Two small ball bearings, 8 x 16 x 5 mm, carry the spindle that turns a candy stick at 400 rpm. They sit in one 15.99 mm bore, 5 mm apart. We need the ring that keeps their outer rings apart.

A sleeve of 10.2 mm outside diameter and 5 mm length already stands between the inner rings, and it turns. Your ring stands still and must not touch it.

In assembly the second bearing is pressed in after the ring, with up to 500 N. That force must go from outer ring to outer ring and not through the balls. The ring has to drop into the bore by hand. One per kiosk, 300 a year.

Length is what counts here. If ring and sleeve differ, the bearings are loaded along their axis as soon as they are pressed home. So the ring is turned from aluminium 6061-T6, parted off and then faced to 5 mm, the sleeve's length. An ordinary ±0.1 mm on each would let the two differ by 0.2 mm, and bearings this small have only some hundredths of a millimetre of play along their axis. So each ring is measured against its sleeve, and the two may differ by 0.01 mm at most.

The outside is 15.8 mm, about 0.2 mm smaller than the bore, so it drops in by hand. The inside is 13.2 mm. That leaves 1.5 mm all round to the turning sleeve and a wall of 1.3 mm under the outer rings.

Inside its broken edges each end has 49 mm² of face, so 500 N of pressing force gives 10 MPa, far below what the aluminium bears. The outer edges are broken by 0.2 mm, so that they neither scrape the bore nor hold a burr against a bearing.

The part in build123d (millimetres):

```python
"""Spindle spacer."""

import math
from build123d import *

SPINDLE_SPACER_L = 5
BEARING_688 = (8, 16, 5)


def closed(edges):
    face = Face(Wire(edges))
    return face if face.normal_at().Z > 0 else -face


def outline(corners):
    """A face through corners (x, y) or (x, y, radius)."""
    count, spots = len(corners), [Vector(c[0], c[1]) for c in corners]
    sides = [spots[(k + 1) % count] - spots[k] for k in range(count)]
    halves = [math.radians(sides[k - 1].get_angle(sides[k])) / 2 for k in range(count)]
    wanted = [(c[2] if len(c) > 2 else 0) * math.tan(h) for c, h in zip(corners, halves)]
    room = lambda side, other: max(sides[side].length - wanted[other], sides[side].length / 2)
    cuts = [min(wanted[k], room(k - 1, k - 1), room(k, (k + 1) % count)) for k in range(count)]
    edges = []
    for k, spot in enumerate(spots):
        before, after = sides[k - 1].normalized(), sides[k].normalized()
        leave, arrive = spot + after * cuts[k], spots[(k + 1) % count] - after * cuts[(k + 1) % count]
        if cuts[k] > 1e-6:
            edges.append(Edge.make_tangent_arc(spot - before * cuts[k], before, leave))
        if (arrive - leave).length > 1e-6:
            edges.append(Edge.make_line(leave, arrive))
    return closed(edges)


def turned(profile, plane=Plane.XY, mode=Mode.ADD):
    """Revolves corners (r, z) about the plane's normal."""
    revolve(Plane(plane.origin, plane.x_dir, -plane.y_dir) * outline(profile), Axis(plane.origin, plane.z_dir), mode=mode)


def ring_profile(inner, outer, length):
    return [(inner, 0), (outer - 0.2, 0), (outer, 0.2), (outer, length - 0.2), (outer - 0.2, length), (inner, length)]


def spacer_profile(bearing, length):
    return ring_profile(bearing[1] / 2 - (1.4 if bearing[1] < 40 else 2.5), bearing[1] / 2 - 0.1, length)


profile = spacer_profile(BEARING_688, SPINDLE_SPACER_L)

with BuildPart() as piece:
    turned(profile)

result = piece.part
```
